A circuit breaker's toggle turns a push on its finger bar into thrust on a wire link. Measure from the axle, lever at 0°, counter-clockwise seen from the link's face.

- Swings 80° on a 1.5 mm steel pin, in a window 10.7 mm wide and 5.5 mm in radius.
- Link: 1.2 mm wire, entering 3 mm deep at radius 3.3 mm, 153°; pushes 30 N.
- Bar: pocket 3.5 mm wide, ending at radius 10.75 mm; its 0.3 mm hooks hold at radius 7.9 mm. A finger pushes 40 N at 12.2 mm.
- Opposite face: a return spring, 5.1 mm outside, enters 1.9 mm; its leg bears at radius 4.2 mm, 90°.
- A carrier's horn, 1.8 to 4.3 mm in from that face, enters to radius 3.4 mm between 167° and 252°. Elsewhere it must be barred.
- A 0.8 mm sealing wire along the axle, at radius 4.7 mm and 40° either side of the lever, locks it.
- 1,500,000 a year.

The part is a drum with a lever, and all its features run along the axle. I mould it in flame-retardant PA6-GF30 with the mould opening that way. The fields for the on and off marks therefore run out through the spring's face, with the same 0.6° draft as the drum. If they ended 1.1 mm short of it on a straight floor, the rim left there would stand 0.08 mm proud of that floor and catch in the mould.

The drum is 5.3 mm in radius and 10.4 mm wide, free in its window. The lever is 3.4 mm thick and notched 0.45 mm on both faces below 7.9 mm for the hooks. That leaves about 2.4 mm at the notch. If one toggle takes the whole 40 N, bending there is 40 x 5.5 / (10.4 x 2.4² / 6) = 22 MPa, which the material carries.

From the spring's face I hollow the drum 6.4 mm deep. The hollow holds the spring and a peg for its leg, and opens through the rim only where the horn may enter. Under the fields for the marks its wall is 0.67 mm thick at the face. The 4 mm left behind it takes the link's blind eye, 3.1 mm deep. Two grooves of 0.8 mm radius in the rim take the sealing wire.

The part in FreeCAD (millimetres):

```python
"""Toggle."""

from math import copysign, radians, tan
import FreeCAD as App
import Part
from FreeCAD import Vector


def turned(vector, angle):
    """Turns a vector about the z axis."""
    return App.Rotation(Vector(0, 0, 1), angle).multVec(vector)


DRAFT = 0.6
AXLE_D = 1.5
DRUM_R = 5.3
DRUM_W = 10.4
SEAL_R = 4.7
THROW = 80
HANDLE_OFF = 180 + THROW / 2
SEAL_GROOVES = [turned(Vector(SEAL_R + 0.2, 0, 0), side * (THROW / 2 - 2)) for side in (1, -1)]
LEVER_T, LEVER_R, NECK_R = 3.4, 10.7, 7.9
HUB_END = DRUM_W / 2
PLAY = 0.06
HORN_GAP = (27, 112)
CRANK = turned(Vector(3.3, 0, 0), 13)  # ends past dead centre, where the link's thrust holds the handle on
TOGGLE_EYES = (turned(CRANK, -HANDLE_OFF), Vector(9.2, 0, 0))
LINK = dict(wire=1.2)
DRUM_PEG, DRUM_PEG_R = Vector(0, 4.2, 0), 0.7


def drafted_circle(radius, z, amount, center=Vector(0, 0, 0), angle=DRAFT):
    """Extrudes a circle from level z with the mould's draft; a negative angle widens it."""
    end_radius = radius - abs(amount) * tan(radians(angle))
    return Part.makeCone(radius, end_radius, abs(amount), center + Vector(0, 0, z), Vector(0, 0, copysign(1, amount)))


def drafted_polygon(points, z, amount, angle=DRAFT):
    """Extrudes a polygon, given counterclockwise, from level z with the mould's draft; a negative angle widens it."""
    inset = abs(amount) * tan(radians(angle))
    root = [Vector(x, y, z) for x, y in points]
    end = []
    for before, point, after in zip(root[-1:] + root[:-1], root, root[1:] + root[:1]):
        a = (point - before).normalize()
        b = (after - point).normalize()
        a, b = Vector(-a.y, a.x, 0), Vector(-b.y, b.x, 0)
        end.append(point + (a + b) * (inset / (1 + a.dot(b))) + Vector(0, 0, amount))
    outlines = [root, end]
    for i in range(len(root)):
        j = (i + 1) % len(root)
        outlines.append([root[i], root[j], end[j], end[i]])
    faces = [Part.Face(Part.makePolygon(outline + outline[:1])) for outline in outlines]
    return Part.Solid(Part.Shell(faces))


def block(x0, x1, y0, y1):
    """Corners of a rectangle."""
    return [(x0, y0), (x1, y0), (x1, y1), (x0, y1)]


# drum and lever
half = LEVER_T / 2
lever = [
    (0, -half),
    (LEVER_R - 0.5, -half),
    (LEVER_R, -half + 0.5),
    (LEVER_R, half - 0.5),
    (LEVER_R - 0.5, half),
    (0, half),
]
body = drafted_circle(DRUM_R, HUB_END, -DRUM_W).fuse(drafted_polygon(lever, HUB_END, -DRUM_W))
cuts = []
for y in (half, -half):  # for the bar's hooks
    cuts.append(drafted_polygon(block(NECK_R - 1.2, NECK_R, y - 0.45, y + 0.45), HUB_END, -DRUM_W, -DRAFT))
for groove in SEAL_GROOVES:  # grooves for a sealing wire, on and off
    cuts.append(drafted_circle(0.8, HUB_END, -DRUM_W, groove, -DRAFT))
body = body.cut(cuts).removeSplitter()

# spring's room, and the gap for the carrier's horn
horn = [turned(Vector(9, 0, 0), a - HANDLE_OFF) for a in HORN_GAP]
room = drafted_circle(DRUM_R - 0.95, -HUB_END, 6.4)
room = room.fuse(drafted_polygon([(0, 0)] + [(p.x, p.y) for p in horn], -HUB_END, 6.4))
posts = [
    drafted_circle(1.65, -HUB_END, 6.4, angle=-DRAFT),
    drafted_circle(DRUM_PEG_R, -HUB_END, 6.4, DRUM_PEG, -DRAFT),
]
posts += [drafted_circle(1.8, -HUB_END, 6.4, groove, -DRAFT) for groove in SEAL_GROOVES]
body = body.cut(room.cut(posts))

# axle and toggle eyes
body = body.cut(drafted_circle(AXLE_D / 2 + 0.15, -HUB_END, DRUM_W))
for eye in TOGGLE_EYES:
    body = body.cut(Part.makeCylinder(LINK["wire"] / 2 + PLAY, 3.1, eye + Vector(0, 0, HUB_END), Vector(0, 0, -1)))

# fields for the on and off marks, run out through the spring's face to leave the mould
for angle in (-82, 52):
    sides = [turned(Vector(9, 0, 0), a) for a in (angle, angle + 30)]
    field = drafted_polygon([(0, 0)] + [(p.x, p.y) for p in sides], 4.1, -HUB_END - 4.1, -DRAFT)
    body = body.cut(field.cut(drafted_circle(DRUM_R - 0.18, 4.1, -HUB_END - 4.1)))

result = body.removeSplitter()
Part.show(result)
```
